A pan servo turns this part by 45° each way about an upright axis, and in it a small camera tilts 45° up and down, inside the dry stern of an underwater vehicle. From the crossing of both axes, the pan servo's horn faces down 30.5 mm above, with two M2 threads 6.5 mm to either side; the tilt servo's horn faces outward 22 mm to one side, with M2 threads 6.5 mm fore and aft, and opposite it the camera's pivot runs in a Ø5.5 plain bush. The camera is 32 mm square with its front 22.5 mm ahead of the tilt axis and a Ø14 lens that reaches 35 mm ahead, the pan horn's screw heads are 4 mm across and 1.6 mm high, each servo can stall at 0.18 N m, fixed screw heads stand 29.8 mm behind the pan axis, away from the lens, and 40 are needed a year.

The camera needs support on both sides of its tilt axis, so I bend a U from 1.5 mm 5052 aluminium and hang it from the pan horn.

The camera's corner, 22.5 mm ahead and 16 mm above the axis, swings on a 27.6 mm radius. The yoke's back therefore lies 29 mm from the axis, and its outer face meets the horn at 30.5 mm. The pan horn's screw heads reach down to 27.4 mm, so the corner would strike them by 0.2 mm if it came right under the pan axis. At 45° it is still 4.6 mm ahead of that axis and the camera clears the heads by 2 mm, so the tilt limit must hold. The lens's rim then rises to 29.7 mm, but 19.8 mm ahead of the pan axis, clear of the strip. The legs stand 44 mm apart inside, so one lies flat on the tilt horn, and they end 9 mm past the axis with rounded corners.

The strip is 18 mm wide. That leaves 1.3 mm of metal beside the tilt horn's 2.4 mm holes, which is enough: at stall each screw sees 0.18 / 0.013 = 14 N. When it pans, the corners sweep a radius of 25.2 mm and clear the fixed screws. The bush's hole is reamed to 5.5 mm for a press fit.

The part in FreeCAD (millimetres):

```python
"""Rear yoke, drawn upside down: the origin is where the pan and tilt axes cross, z points down in the vehicle and x the way the camera looks."""

import FreeCAD as App
import Part
from FreeCAD import Vector

SHEET, BEND_R = 1.5, 1.5
HORN_Y = (-6.5, 6.5)
head_half, head_floor, head_strip = 22, 29, 18
BUSH_R = 2.75


def channel(a0, a1, floor, tip, half, t=SHEET, r=BEND_R):
    """A bent U by its outside: from a0 to a1, with its back at floor and its legs up to their tips."""
    outside = Part.makeBox(2 * half, a1 - a0, tip - floor, Vector(-half, a0, floor))
    inside = Part.makeBox(2 * half + 2, a1 - a0 - 2 * t, tip - floor, Vector(-half - 1, a0 + t, floor + t))
    return rounded_back(outside, r + t).cut(rounded_back(inside, r))


def rounded_back(box, radius):
    """Rounds the two bottom edges along x."""
    bends = [e for e in box.Edges
             if abs(e.CenterOfMass.x) < 1e-6 and abs(e.CenterOfMass.z - box.BoundBox.ZMin) < 1e-3]
    return box.makeFillet(radius, bends)


half = head_strip / 2
yoke = channel(-head_half - SHEET, head_half + SHEET, -head_floor - SHEET, half, half)
tips = [e for e in yoke.Edges
        if abs(e.CenterOfMass.z - half) < 1e-3 and abs(abs(e.CenterOfMass.x) - half) < 1e-3]
yoke = yoke.makeFillet(half - 2, tips)

holes = [Part.makeCylinder(BUSH_R, SHEET + 2, Vector(0, -head_half - SHEET - 1, 0), Vector(0, 1, 0))]
for y in HORN_Y:
    # pan servo's horn
    holes.append(Part.makeCylinder(2.4 / 2, SHEET + 2, Vector(0, y, -head_floor - SHEET - 1)))
    # tilt servo's horn
    holes.append(Part.makeCylinder(2.4 / 2, SHEET + 2, Vector(y, head_half - 1, 0), Vector(0, 1, 0)))

result = yoke.cut(holes)
Part.show(result)
```
